- Carries the lift of a tappet up to a rocker in an overhead-valve diesel. The stroke is 7 mm, 1,500 times a minute.
- Lower end: stands in the tappet's cup, 3 deep and 7.2 across at the floor, whose corner is rounded 2. Heights are from this floor.
- Upper end: carries the round tip of the rocker's M6 adjusting screw, 171 above the floor when the valve is shut. The screw swings 1.5 mm sideways during the lift and must not slip off.
- On its way the rod passes the cylinder head through a hole 14 across, from 82 to 95. It is put in from above with the head in place.
- Peak load: 110 N of spring, 380 N of gas (5 bar assumed on the exhaust valve) and 420 N of inertia, 0.9 kN in all.
- Splash oil at about 100 °C.
- Each engine has two, which makes 6,000 a year.

A long thin rod with one thicker end is quickest made from wire: the cup is headed cold on 7 mm C45, and no bar is turned down. The rod is then hardened, because both ends rub under load.

- **Shank:** 7 across, which fits the tappet's cup with 0.1 all round. Over 171 mm it buckles at π² x 210,000 x 118 / 171² = 8.4 kN, nine times the load. It also keeps 3.5 mm all round in the head's hole, so it can tilt freely.
- **Lower end:** its edge is rounded 2.5, more than the corner of the tappet's cup, so the end sits on the floor and not in the corner.
- **Upper end:** a head 12 across, with a cup 2 deep: a ball seat of radius 3.5, and so 6.3 across at the rim. Its rim keeps the 6 mm screw tip from slipping off as the rocker swings. The tip is a ball of radius 2.9: on a flat floor the contact would peak at 6.5 GPa under 0.9 kN, where hardened steel bears about 4, so the tip would dent the floor and open the valve's clearance. The ball seat brings the peak down to 2.0 GPa, and the rod tilts 0.3° to follow the centre of the ball, which moves only 0.9 mm sideways. The cup's floor lies 171 above the lower end, and the rod is 173 long.

CAD program (CadQuery, mm):

```python
"""Pushrod. z runs up from the crankshaft's axis; the floor of the tappet's cup, where the rod stands, is at 116."""

import cadquery as cq

VALVE_TIP = 292
TAPPET_TOP = 116
BALL_SEAT = 3.5  # radius of the cup; the screw's tip has 2.9


def seat_point(height):
    """A point of the ball seat's outline, at a height above its floor."""
    return (2 * BALL_SEAT * height - height**2) ** 0.5, VALVE_TIP - 5 + height


profile = (
    cq.Workplane("XZ")
    .moveTo(0, TAPPET_TOP)
    .lineTo(1, TAPPET_TOP)
    .tangentArcPoint((3.5, TAPPET_TOP + 2.5), relative=False)
    .lineTo(3.5, VALVE_TIP - 12)
    .lineTo(6, VALVE_TIP - 9)
    .lineTo(6, VALVE_TIP - 3)
    .lineTo(*seat_point(2))
    .threePointArc(seat_point(0.5), seat_point(0))
    .close()
)

# Round both ends of the flare
rounded = (VALVE_TIP - 12, VALVE_TIP - 9)
result = (
    profile.revolve(360, (0, 0, 0), (0, 1, 0))
    .edges("%CIRCLE")
    .filter(lambda e: any(abs(e.Center().z - z) < 0.01 for z in rounded))
    .fillet(1)
)
```
